Wanted: the outer half of a toy robot's right thigh. The leg's seam plane is the datum for depth, outward; y runs backward from the hip axis, z up from the floor.

A 6 mm steel axle crosses the seam at y 0, z 148 and ends at depth 14. With a child leaning on the robot, up to 50 N passes from it into the leg. At the knee (y 0, z 101) the shin has a boss as pivot, 5.2 mm thick at the seam and 5.6 mm at the thigh's outer wall, and an 18 mm round ear from depth 18 outward.

Inside the thigh, near its back, runs a link 8 mm wide, centred on the seam, with 9.4 mm eyes. Its pivots are 15 mm behind and 4 mm below hip and knee, and the thigh swings 15 degrees each way. Round the lower pivot the shin has a 7.8 mm boss, from depth 4.2 outward.

The inner half has 4.4 mm sockets with 2.9 mm holes at y/z -14/107, 3/123 and -17/143. Two trims need 2.5 mm holes at y 8.5 and -11.5, z 152, and at y 6.5 and -9.5, z 144. Two thin wires pass inside. 100,000 a year.

The axle's end is the main load, so the shell is built round it. A boss about 10 mm thick stands in from the outer wall and begins 3 mm from the seam. Its blind bore takes 11 mm of the axle. The bore narrows by its draft, so the axle bears mainly near its end. Even on 3 mm, 50/(6 x 3) = 2.8 MPa is little for ABS. The bore ends 0.6 mm beyond the axle.

The rest is an injection-moulded shell with 1.8 mm walls, hollow for the link and the wires. Four panel lines and three dimples, 0.4 mm deep, leave 1.4 mm under them. In the swing, the link's upper eye moves almost 8 mm along the thigh. The window at the hip is therefore 22 mm high and leaves 1 mm beside the link, and a slot at the knee does the same job.

A bore in the outer wall runs on the shin's boss. It widens outward as the boss does, and at 5.8 mm has 0.2 mm of play. Round it the side is cut flat at depth 17.6, so the ear turns 0.4 mm clear. Three bosses with spigots take the screws from the inner side, and the outside shows none.

The model, in CadQuery:

```python
"""Right thigh outer."""

import math
import cadquery as cq

UP = cq.Vector(0, 0, 1)
WALL, PLAY = 1.8, 0.2
DRAFT = 1.0
EASE = 0.7


def box(a0, a1, b0, b1):
    return [(a0, b0), (a1, b0), (a1, b1), (a0, b1)]


LEG_X = 41
HIP_Z = 148
KNEE_Z = 101
BOSS_D, PILOT_D, PILOT_DEEP, SPIGOT_D, SPIGOT = 5.2, 2.1, 12, 4.2, 1.2
PEG_D = 2.4  # the trims' pegs, cemented in holes 0.1 larger
THIGH_SCREWS = [(-14, 107), (3, 123), (-17, 143)]
THIGH_ROWS = [(91, -19.5, 17, 15.6, 3), (101, -21.2, 19.5, 16.7, 3), (110, -23.5, 21.5, 18.8, 3), (119, -26.5, 23, 20.6, 2.8), (131, -27.7, 24.7, 21.5, 2.7), (144, -26, 23, 19.8, 2.6), (153, -21, 18, 15.6, 2.5), (159, -13.5, 10.5, 10, 2.3), (161.6, -5.5, 2.5, 3.5, 2)]
THIGH_END = [(-25, 95.5), (-5, 93.4), (5.5, 94.6), (9, 103), (26, 111), (26, 85), (-25, 85)]
KNEE_X = 17.6
HIP_WINDOW, KNEE_SLOT, LINK_HALF = box(8.6, 30, 135, 157), box(8.6, 30, 90, 116), 4
THIGH_LINES = [[(-26, 111.4), (-11, 110.6)], *([(11, z), (27, z)] for z in (120, 129)), [(12, 111.4), (27, 111.4)]]
THIGH_DIMPLES = [(-3, 134, 5), (-8.5, 127, 4.4), (-13, 120, 3.6)]
ACCENT_Y = -1.5
ACCENT_PEGS = {"upper": [(10, 152), (-10, 152)], "lower": [(8, 144), (-8, 144)]}
KNEE_EAR = [(0, 18), (9, 18), (9, 20.8, 0.8), (5.5, 22.3, 4), (0, 22.4)]  # radius and depth
HIP_AXLE = (6, 110)
HUB_BORE = 6.15


def stroke(start, end, width):
    """The outline of a line of that width between two points."""
    a, b = cq.Vector(*start), cq.Vector(*end)
    side = (b - a).normalized().cross(UP) * (width / 2)
    return [(v.x, v.y) for v in (a + side, b + side, b - side, a - side)]


def contour(outline, inset):
    """An outline moved inward by inset."""
    p = [cq.Vector(*q) for q in outline]
    hand = math.copysign(1, sum(a.cross(b).z for a, b in zip(p, p[1:] + p[:1])))
    corners = []
    for i, q in enumerate(p):
        a, b = (q - p[i - 1]).normalized(), (p[(i + 1) % len(p)] - q).normalized()
        v = q + UP.cross(a + b) * (hand * inset / (1 + a.dot(b)))
        corners.append((v.x, v.y))
    return corners


def prism(outline, start, end, draft):
    """An outline drawn from depth start to depth end, narrowing by the draft on its way."""
    high = end - start
    return (
        cq.Workplane("YZ", origin=(start, 0, 0))
        .polyline(outline).close()
        .workplane(offset=high)
        .polyline(contour(outline, high * math.tan(math.radians(draft)))).close()
        .loft(ruled=True)
    )


def post(at, start, end, d, draft=0.0):
    """A round post or hole of diameter d at depth start, narrowing by the draft toward end."""
    origin, high = cq.Vector(start, *at), end - start
    if not draft:
        return cq.Workplane("YZ", origin=origin).circle(d / 2).extrude(high)
    tip = d / 2 - high * math.tan(math.radians(draft))
    return cq.Workplane(obj=cq.Solid.makeCone(d / 2, tip, high, origin, cq.Vector(1, 0, 0)))


def arch(row, lean):
    """One section of a lofted half shell: a superellipse that leans in from the parting by the draft."""
    z, a0, a1, depth, power = row
    middle, half, lean = (a0 + a1) / 2, (a1 - a0) / 2, min(lean * depth, 0.3 * (a1 - a0))
    turns = [k * math.pi / 200 for k in range(201)]
    rise = [abs(math.sin(t)) ** (2 / power) if 0 < k < 200 else 0 for k, t in enumerate(turns)]
    fine = [(middle + (half - lean * h) * math.copysign(abs(math.cos(t)) ** (2 / power), math.cos(t)), (depth + 0.5) * h - 0.5) for t, h in zip(turns, rise)]
    run = [0]
    for p, q in zip(fine, fine[1:]):
        run.append(run[-1] + math.dist(p, q))
    points = [fine[0]]
    for k in range(1, 12):
        s = run[-1] * k / 12
        i = sum(length <= s for length in run) - 1
        t = (s - run[i]) / (run[i + 1] - run[i])
        points.append([u + (v - u) * t for u, v in zip(fine[i], fine[i + 1])])
    points.append(fine[-1])
    ways = [cq.Vector(way * depth, -lean, 0).normalized() * (run[-1] / 12) for way in (1, -1)]
    curve = cq.Edge.makeSpline([cq.Vector(h, a, z) for a, h in points], tangents=ways, parameters=list(range(13)), scale=False)
    return cq.Wire.assembleEdges([curve, cq.Edge.makeLine(cq.Vector(-0.5, a0, z), cq.Vector(-0.5, a1, z))])


def evened(rows, count=14):
    """Rows at even steps, on curves that pass through the given ones and never overshoot them."""
    steps = [math.hypot(b[0] - a[0], max(abs(v - u) for u, v in zip(a[1:4], b[1:4]))) for a, b in zip(rows, rows[1:])]
    rates = [[(v - u) / h for u, v in zip(a, b)] for a, b, h in zip(rows, rows[1:], steps)]
    slopes = [rates[0], *([2 * p * q / (p + q) if p * q > 0 else 0 for p, q in zip(a, b)] for a, b in zip(rates, rates[1:])), rates[-1]]
    out = []
    for i in range(count):
        s, k = i * sum(steps) / (count - 1), 0
        while k < len(steps) - 1 and s > steps[k]:
            s, k = s - steps[k], k + 1
        t, h = s / steps[k], steps[k]
        out.append([(1 + 2 * t) * (1 - t) ** 2 * a + t * (1 - t) ** 2 * h * p + t * t * (3 - 2 * t) * b + t * t * (t - 1) * h * q for a, b, p, q in zip(rows[k], rows[k + 1], slopes[k], slopes[k + 1])])
    return out


def lofted(rows, inset=0.0):
    """A smooth half body through rows that rise along z, its skin moved in by inset."""
    rows, wires = evened(rows), []
    for k, (z, a0, a1, depth, power) in enumerate(rows):
        a, b = rows[max(k - 1, 0)], rows[min(k + 1, len(rows) - 1)]
        growth = [way * (b[i] - a[i]) / (b[0] - a[0]) for i, way in ((1, -1), (2, 1), (3, 1))]
        mean = sum(growth) / 3
        lift = inset * mean / math.hypot(1, mean)
        shift = [inset * math.hypot(1, g) - lift * g for g in growth]
        lean = math.tan(math.radians(1.5 * DRAFT)) * min(math.hypot(1, max(map(abs, growth[:2]))), 4)
        wires.append(arch((z + lift, a0 + shift[0], a1 - shift[1], depth - shift[2], power), lean))
    return cq.Workplane(obj=cq.Solid.makeLoft(wires))


def boss_d(d, depth):
    """A drafted boss's diameter so far from its tip."""
    return d + 2 * depth * math.tan(math.radians(EASE))


def pillar(at, start, d, bore=0.0, deep=0.0):
    """A boss that stands from the wall down to depth start, with a blind bore."""
    solid = post(at, start, 50, d, -EASE)
    return solid.cut(post(at, start - 1, start + deep, boss_d(bore, 1), EASE)) if bore else solid


knee = (0, KNEE_Z)

# what stands inside the shell
inside = post(knee, KNEE_X - WALL, 30, 2 * (KNEE_EAR[1][0] + 1), -DRAFT)
inside.add(pillar((0, HIP_Z), 3, HIP_AXLE[0] + 4.2, HUB_BORE + 0.3, HIP_AXLE[1] / 2 + 0.6 - LEG_X - 3))
for at in THIGH_SCREWS:
    inside.add(pillar(at, -2, BOSS_D, boss_d(PILOT_D, 2), PILOT_DEEP + 2))

# openings for the knee, the hip and the trims' pegs
hollows = prism(THIGH_END, -1, 25, -DRAFT)
hollows.add(post(knee, KNEE_X, 30, 2 * (KNEE_EAR[1][0] + 0.5), -DRAFT))
hollows.add(prism(KNEE_SLOT, -1, LINK_HALF + 0.6, DRAFT))
hollows.add(prism(HIP_WINDOW, -1, LINK_HALF + 1, DRAFT))
for places in ACCENT_PEGS.values():
    for y, z in places:
        hollows.add(post((ACCENT_Y + y, z), 1, 60, PEG_D + 0.1))

# recesses and panel lines: what lies over the skin, shrunk by their depth
skin = lofted(THIGH_ROWS, 0.4)
marks = [prism(stroke(*line, 0.7), -1, 70, -EASE) for line in THIGH_LINES]
marks += [post((y, z), -1, 70, d) for y, z, d in THIGH_DIMPLES]
for mark in marks:
    hollows.add(mark.cut(skin).solids())

# the cavity, and all that lies behind the parting plane
cavity = lofted(THIGH_ROWS, WALL).cut(inside).solids()
cavity.add(cq.Workplane("YZ").rect(800, 800).extrude(-80))

half = (
    lofted(THIGH_ROWS)
    .cut(hollows)
    .cut(cavity)
    .cut(pillar(knee, -2, BOSS_D + PLAY))  # the shin's bosses are the knee's pin
)

# the pilot bosses' tips, which centre the other half
bore, r = PILOT_D / 2, SPIGOT_D / 2
spigot = (
    cq.Workplane("XY")
    .polyline([(0, bore), (-SPIGOT, bore + 0.1), (-SPIGOT, r - 0.3), (0.3 - SPIGOT, r), (0, r)])
    .close()
    .revolve(360, (0, 0, 0), (1, 0, 0))
)
for y, z in THIGH_SCREWS:
    half = half.union(spigot.translate((0, y, z)))

result = half.mirror("YZ")
```
